- Closes the right end of an electrical box on a training machine. It bears no load but must be earthed.
- Datum: top of the box's floor plate, at the box's front face.
- Floor: M4 screws come up at 87 and 207 mm behind the datum. Heads of other screws, 8.5 mm across, stand at 42 and 250 mm. All lie 12 mm inside the panel's outer face.
- Rear cover: its inside is 276.8 mm back and 230.9 mm up, with a 28 mm bevel at the top rear corner. M4 screws enter from behind at heights of 15 and 128 mm, 12 mm in.
- Front panel: threaded flange behind this panel, M4, 20 mm back, at the same heights.
- M4 earth stud: 58 mm back, 99 mm up.
- Inside, a winch plate stands 24 mm from the outer face.
- 120 a year.

A cover like this suits thin folded sheet: 1.21 mm DC01, laser cut and bent twice, with no tooling of its own.

Two flanges turn inward, one at the foot and one at the rear, and take the screws from floor and cover. They are 20 mm deep, which leaves 4 mm to the winch plate. The sheet is too thin to tap, so each flange has two holes for M4 clinch nuts, 12 mm in from the face. The front edge needs no flange, because the front panel brings its own; two clearance holes are enough there.

The foot flange would land on the two screw heads in the floor, so it has notches 12 mm wide round them. Each flange stops 1 mm short of the other's bend, so both can be folded freely. The top rear corner follows the cover's bevel. A 4 mm hole takes the earth stud.

CAD program (build123d, mm):

```python
"""Right panel. x runs to the rear, y up, and z inward from the outer face; the brief's datum is at x = 128, y = 60.88."""

import functools
from math import sqrt
from build123d import *

TUBE = 34.925
CLEAR = {3: 3.4, 4: 4.5, 5: 5.5, 6: 6.6, 8: 9, 10: 10.5}
CLINCH = {3: (4.2, 6.3, 1.5), 4: (5.4, 7.9, 2)}  # self-clinching nuts: hole, body, height
BASE_Z = 40
TOP = BASE_Z + TUBE / 2
CROSS_X = (-378, -170, -88, 222, 535, 765, 888)
HOOP_LEAD_X = (-240, -275)


def less(point, origin):
    return point[0] - origin[0], point[1] - origin[1]


BOX_REAR = -406
BOX_FRONT = -128
BOX_TOP = 293
BOX_BEVEL = 28
TRAY_T = 3.42
HOOD_T = 1.21
PANEL_T = 1.21
PANEL_R = 1.6
PANEL_FLANGE = 20
PANEL_SCREW = 12
FRONT_SCREW = 20
FRONT_SEAM = 0.5
FLOOR = TOP + TRAY_T
PANEL_FOOT_X, PANEL_NOTCH = (-335, -215), (12, 6.5)  # an end panel is screwed from below, and its foot is notched round the tray's screws
HOOD_SCREW_Z = (76, 189)
INLET_AT = (-205, 215)
INLET_HOLE = (47.5, 28, 58)
FAN_AT = (-335, 200)
FAN_HOLES = 50
SOCKET_Z, SOCKET_PLAY = 112, 0.3
STOP_SOCKETS, STOP_PLUG = [(-205, SOCKET_Z), (HOOP_LEAD_X[1], SOCKET_Z)], (12, 44)  # IEC 61076-2-101 M12 for the stop buttons: thread, and the plug's end
DISPLAY_SOCKET_AT, DISPLAY_PLUG = (HOOP_LEAD_X[0], SOCKET_Z), (8, 36)  # IEC 61076-2-104 M8 for the display, so that neither plug enters the other's socket
PANEL_EARTH_AT = (-186, 160)
LOW = (Align.CENTER, Align.CENTER, Align.MIN)
SIDES = (-1, 1)


def rounded(points, origin=(0, 0)):
    """A flat outline through (x, y) or (x, y, corner radius)."""
    with BuildSketch() as sketch:
        corners = [less(p, origin) for p in points]
        turn = sum(a[0] * b[1] - a[1] * b[0] for a, b in zip(corners, corners[1:] + corners[:1]))
        Polygon(*(corners if turn > 0 else corners[::-1]), align=None)
        for corner, p in zip(corners, points):
            if len(p) > 2 and p[2]:
                fillet(sketch.vertices().sort_by_distance(corner)[0], p[2])
    return sketch.sketch.faces()[0]


def folded(points, t, r):
    """The section of a sheet whose outer face runs through the points, turning left at each."""
    ways = [(Vector(b) - Vector(a)).normalized() for a, b in zip(points, points[1:])]
    inward = [Vector(-w.Y, w.X) for w in ways]
    mitres = [inward[0], *((a + b) / (1 + a.dot(b)) for a, b in zip(inward, inward[1:])), inward[-1]]
    ends = (0, len(points) - 1)
    outer = [(*p, 0 if k in ends else r + t) for k, p in enumerate(points)]
    inner = [(p[0] + m.X * t, p[1] + m.Y * t, 0 if k in ends else r) for k, (p, m) in enumerate(zip(points, mitres))]
    return rounded(outer + inner[::-1])


def bore_at(point, way, d, depth):
    """A cutter that enters at a point, going that way."""
    return Solid.make_cylinder(d / 2, depth, Plane(point, z_dir=way))


def square(side):
    return [(a * side / 2, b * side / 2) for a in SIDES for b in SIDES]


FRONT_SCREW_X = BOX_FRONT - FRONT_SCREW
PANEL_BEND = PANEL_R + PANEL_T
PANEL_REAR, PANEL_FRONT, PANEL_TOP, PANEL_LOW = BOX_REAR + HOOD_T, BOX_FRONT - PANEL_T, BOX_TOP - HOOD_T - 0.2, FLOOR + PANEL_BEND + 1
INLET_SCREWS = [(INLET_AT[0] + s * INLET_HOLE[2] / 2, INLET_AT[1]) for s in SIDES]
FAN_SCREWS = [(FAN_AT[0] + x, FAN_AT[1] + z) for x, z in square(FAN_HOLES)]


def end_flanges(side):
    """Of each flange: the way that it faces, its outer face, its two ends, its clinch nuts and its notches; then their depth, and that of the nuts."""
    turned_round = lambda *xs: [side * x for x in xs]
    return [((-side, 0), side * PANEL_REAR, (PANEL_LOW, PANEL_TOP - BOX_BEVEL - 1), HOOD_SCREW_Z, ()),
            ((0, -1), FLOOR, sorted(turned_round(PANEL_REAR + PANEL_BEND + 1, PANEL_FRONT - 1)), turned_round(*PANEL_FOOT_X), turned_round(*CROSS_X[:2]))], PANEL_FLANGE, PANEL_SCREW


def on_flange(out, face, run, z=0):
    return Vector(face, run, z) if out[0] else Vector(run, face, z)


def panel_web(side):
    """In the machine's x (forward) and z (up, here y), with x reversed on the right; the left one carries inlet, fan and sockets."""
    rear, front, low, bevel = PANEL_REAR + PANEL_BEND, BOX_FRONT - FRONT_SEAM, FLOOR + PANEL_BEND, BOX_BEVEL - PANEL_BEND
    with BuildSketch() as web:
        add(rounded([(side * x, z) for x, z in [(rear, low), (front, low), (front, PANEL_TOP), (rear + bevel, PANEL_TOP), (rear, PANEL_TOP - bevel)]]))
        with Locations((side * PANEL_EARTH_AT[0], PANEL_EARTH_AT[1])):
            Circle(2, mode=Mode.SUBTRACT)
        with Locations(*[(side * FRONT_SCREW_X, z) for z in HOOD_SCREW_Z]):
            Circle(CLEAR[4] / 2, mode=Mode.SUBTRACT)
        if side > 0:
            with Locations(INLET_AT):
                RectangleRounded(*INLET_HOLE[:2], 1, mode=Mode.SUBTRACT)
            for k in range(-3, 4):
                with Locations((FAN_AT[0] + 7.5 * k, FAN_AT[1])):
                    SlotOverall(round(2 * sqrt(28 ** 2 - (7.5 * k) ** 2)), 5, rotation=90, mode=Mode.SUBTRACT)
            for places, d in ((STOP_SOCKETS, STOP_PLUG[0] + SOCKET_PLAY), ([DISPLAY_SOCKET_AT], DISPLAY_PLUG[0] + SOCKET_PLAY), (FAN_SCREWS, CLEAR[4]), (INLET_SCREWS, CLINCH[3][0])):
                with Locations(*places):
                    Circle(d / 2, mode=Mode.SUBTRACT)
    return web.sketch


def flanged_panel(web, flanges, depth, nut_line):
    """The outside is z = 0, and the flanges turn inward."""
    with BuildPart() as panel:
        extrude(web, PANEL_T, dir=(0, 0, 1))
        for way, face, (start, end), nuts, notches in flanges:
            out, at = Vector(way), functools.partial(on_flange, way, face)
            section = Plane(at(start), x_dir=out, z_dir=out.cross(Vector(0, 0, 1))) * folded([(-PANEL_BEND - 1, 0), (0, 0), (0, depth)], PANEL_T, PANEL_R)
            extrude(section, end - start, dir=at(end) - at(start))
            add([bore_at(at(run, nut_line), -out, CLINCH[4][0], PANEL_T) for run in nuts], mode=Mode.SUBTRACT)
            for run in notches:
                with Locations(at(run, PANEL_NOTCH[1])):
                    Box(PANEL_NOTCH[0], 3 * PANEL_T, depth, align=LOW, mode=Mode.SUBTRACT)
    return panel.part


result = flanged_panel(panel_web(-1), *end_flanges(-1))
```
